Two status LEDs sit on a circuit board behind a drive tray's latch, and their light has to reach two windows in the front. One part design serves both, stacked 2.5 mm apart in height. That makes 60,000 a year.

Datum: the middle of the end that faces the LED; y points rearwards, so the light travels towards -y.
- Window: centre at x = 7.7, 2.7 mm wide and 1.7 mm high. Its outer face is at y = -22.
- The path is straight through a 2.8 mm wide notch at y = -2.5 to -1.3. It then passes a gap from x = -1.1 to 4.2 at y = -8.45 to -7.1.
- The housing's front wall has its inside at y = -20.5. A post on the housing's cap, which goes on from above after the pipes, comes down at x = 5.1 to 6.2, with its front at y = -19.1; use the two to hold the part.
- Air must separate the two pipes over at least 80% of their length.
- Clear V-0 plastic.

The light must shift 7.7 mm sideways, so the pipe makes an S of two equal arcs between straight ends. The arcs have a 9.7 mm radius for a pipe 2.4 mm wide. A ray along the inner edge then meets the outer wall at asin(8.5 / 10.9) = 51° from the normal. Polycarbonate reflects fully above about 39°, so the bend keeps it.

The section is 2.4 x 1.5 mm and enters the window with 0.15 mm at each side and 0.1 mm above and below.

Two spacer blocks, each 2.5 mm high, set the stacking pitch and keep a 1 mm air gap between the pipes. The front block is 1.2 mm long and sits between the housing's front wall and the post, with 0.2 mm play.

It is moulded in clear PC V0 in a polished two-plate mould, parted at mid height. The gate is on the front block, away from the light's path.

The model, in OpenSCAD:

```openscad
// Light pipe. The origin is at the middle of the end that faces the LED.

$fn = 96;

LED_X = 5.3;
LATCH_FRONT = -21.6;
ROOM_Y = [-20.4, -2.3];
PIPE_W = 2.4;
PIPE_T = 1.5;
PIPE_PITCH = 2.5;
LAMP_X = 13;
PIPE_Y = [LATCH_FRONT, 0.1];
PIPE_BEND_Y = [-19, -3.5];
PIPE_LUG_X = 10.5;
PIPE_LUG_L = 1.2;

shift = LAMP_X - LED_X;
run = PIPE_BEND_Y[1] - PIPE_BEND_Y[0];
bend_y = PIPE_BEND_Y[1] - PIPE_Y[1];
lug_x = PIPE_LUG_X - LED_X;
lug_y = ROOM_Y[0] - PIPE_Y[1];

// The S-bend is two equal arcs that meet halfway
bend_r = (shift * shift + run * run) / (4 * shift);
bend_angle = asin(run / 2 / bend_r);
bend_steps = 48;

// One side of the pipe, at distance d from its centre line towards -x
function side(d) = concat(
    [[-d, 0]],
    [for (i = [0 : bend_steps])
        let (a = 180 + bend_angle * i / bend_steps)
        [bend_r, bend_y] + (bend_r + d) * [cos(a), sin(a)]],
    [for (i = [1 : bend_steps])
        let (a = bend_angle * (1 - i / bend_steps))
        [shift - bend_r, bend_y - run] + (bend_r - d) * [cos(a), sin(a)]],
    [[shift - d, PIPE_Y[0] - PIPE_Y[1]]]
);

function reversed(v) = [for (i = [len(v) - 1 : -1 : 0]) v[i]];

module pipe() {
    linear_extrude(height = PIPE_T, center = true)
        polygon(concat(side(PIPE_W / 2), reversed(side(-PIPE_W / 2))));
}

// Two spacer blocks, which keep the stacked pipes apart
module front_block() {
    translate([lug_x, lug_y, -PIPE_PITCH / 2])
        cube([shift + PIPE_W / 2 + 0.2 - lug_x, PIPE_LUG_L, PIPE_PITCH]);
}

module rear_block() {
    translate([0, -4.5, 0])
        cube([PIPE_W + 0.8, PIPE_LUG_L, PIPE_PITCH], center = true);
}

union() {
    pipe();
    front_block();
    rear_block();
}
```
